In a twin-motor drone unit, one motor's shaft must let the other motor's shaft pass through it. This is the outer one. z = 0 is the unit's middle plane.

- Inner shaft: 9.99 mm, turning the opposite way. A 10 x 15 x 4 mm bearing between the two sits at z = 31 to 35.
- Own bearings: 15 mm bore, z = 6 to 11 and 19.5 to 24.5, with a spacer between.
- A nut, M15 x 1, from z = 1 to 6, holds the bearings.
- Bell cap: 15 mm bore from z = 24.5 to 29.5, to be fixed for good; above it a counterbore of 19.2 mm.
- Propeller hub: sits on the cap at z = 31 and is centred by a 19 mm bore, 4.2 mm deep.
- Loads: 60 N upward and a 4 N m tilting moment from the propeller; 145 N sideways through the inner bearing. Drive torque passes from cap to hub, not through this part.
- 600 a year.

Five fits on one short tube, all at speed: I turn it from stainless steel 420, then grind the journals and the inner bearing's seat in one holding, so that they share an axis.

The bore is 11 mm, which leaves 0.5 mm all round the inner shaft. With 15 mm bearings the wall is 2 mm. The side load acts 11 mm above the upper bearing's middle: 1.6 N m, and 5.6 with the propeller's tilt, on 235 mm³. That is 24 MPa.

The cap's seat is 15.04 mm, a press fit in its 15 mm bore, while the bearing journal below stays at 15 mm. Above the seat the shaft widens into a head 18.97 mm across. It does three jobs: its underside takes the propeller's lift from the cap, its rim centres the hub, and its inside holds the inner bearing. Under that bearing a small relief keeps the floor off its inner ring.

The lower end is threaded M15 x 1 up to z = 5.8, just short of the first bearing.

CAD program (build123d, mm):

```python
"""Hollow shaft."""

from build123d import *

BREAK = 0.3  # lead-in chamfers
FIT = 0.03  # clearance of the head in the hub's bore, off the head's diameter
UPPER_BEARING = (15, 24, 5)
STEADY_BEARING = (10, 15, 4)
OUTER_BEARING_Z = 19.5
NOSE_Z = OUTER_BEARING_Z + UPPER_BEARING[2]
HOLLOW_BORE, HOLLOW_Z0, HEAD_D, HEAD_Z0, HEAD_TOP = 11, 0.8, 19, 29.5, 35  # hollow shaft; its head is sunk in the cap
CAP_PRESS = 0.04


def chamfered(points):
    """The outline with a chamfer at each point that has a third number."""
    out = []
    for before, point, after in zip([points[-1], *points], points, [*points[1:], points[0]]):
        here = Vector(point[:2])
        out += [tuple(here + (Vector(p[:2]) - here).normalized() * point[2])[:2] for p in (before, after)] if len(point) > 2 else [point]
    return out


def half_section(points):
    """Sketch of a turned piece through (radius, height) points."""
    with BuildSketch(Plane.XZ) as sketch:
        with BuildLine():
            Polyline(*chamfered(points), close=True)
        make_face()
    return sketch.sketch


def hollow_shaft_outside():
    """Journal for the bearings, then the tight seat for the cap, then the head that pilots the hub."""
    journal, seat, head = UPPER_BEARING[0] / 2, (UPPER_BEARING[0] + CAP_PRESS) / 2, (HEAD_D - FIT) / 2
    return [(journal, HOLLOW_Z0, 0.7), (journal, NOSE_Z), (seat, NOSE_Z + 0.5), (seat, HEAD_Z0), (head, HEAD_Z0), (head, HEAD_TOP, BREAK)]


def hollow_shaft_inside():
    seat, floor = STEADY_BEARING[1] / 2, HEAD_TOP - STEADY_BEARING[2]
    return [(seat, HEAD_TOP, BREAK), (seat, floor), (seat - 0.8, floor), (seat - 0.8, floor - 0.4), (HOLLOW_BORE / 2, floor - 0.4), (HOLLOW_BORE / 2, HOLLOW_Z0)]


with BuildPart() as shaft:
    revolve(half_section(hollow_shaft_outside() + hollow_shaft_inside()), Axis.Z)

result = shaft.part
```
